- Mounting face on a track frame, to which one end of a crossbeam is bolted.
- Datum: the beam's axis, on the joint face.
- Beam end plate: 230 mm wide, 190 mm high. Eight M16 bolts come through it at ±97 mm across and ±25 and ±75 mm in height, and stand out 19 mm.
- A bar 25 mm high under that plate carries its weight, and is fixed to this part from 95 to 120 mm below the axis.
- Behind: two uprights, 30 mm wide, at ±93 mm, from 120 mm below the axis to 35 mm above.
- Worst load: 35 kN down, or 13 kN up, with up to 12 kN m of tilt.
- Yearly need 800.

Tilt tries to open the joint at one edge. With the eight bolts sharing it in proportion to their distance from the other edge, the worst pair see 21 kN each, well within what an M16 can clamp. Their clamping also holds the 13 kN of lift by friction. Thread depth sets the thickness: 20 mm takes the 19 mm of bolt and stops it 1 mm short of the uprights behind.

The outline matches the end plate's width and goes 25 mm lower, so the support bar has solid steel behind it. The middle carries no bolts, so a window of 156 x 165 mm is cut out. It leaves side strips of 37 mm, with 10 mm of steel outside each thread and 11 mm inside.

It is S355 plate, laser cut, then drilled and tapped. The threads are chased after the uprights are welded on, because that heat can distort them.

The model, in build123d:

```python
"""Beam pad. Its origin lies on the crossbeam's axis, on the face that the end plate is bolted to."""

from build123d import *

END_L = 230
END_H = 190
PAD_T = 20
LEDGE_H = 25
PAD_WINDOW = (156, 165)
BEAM_BOLTS = [(y, z) for y in (-97, 97) for z in (-75, -25, 25, 75)]  # tapped M16 right through, drawn at the thread's full diameter

with BuildPart() as pad:
    with BuildSketch():
        with Locations((0, -LEDGE_H / 2)):
            Rectangle(END_L, END_H + LEDGE_H)
            RectangleRounded(*PAD_WINDOW, 25, mode=Mode.SUBTRACT)
        with Locations(BEAM_BOLTS):
            Circle(16 / 2, mode=Mode.SUBTRACT)
    extrude(amount=PAD_T)

result = pad.part
```
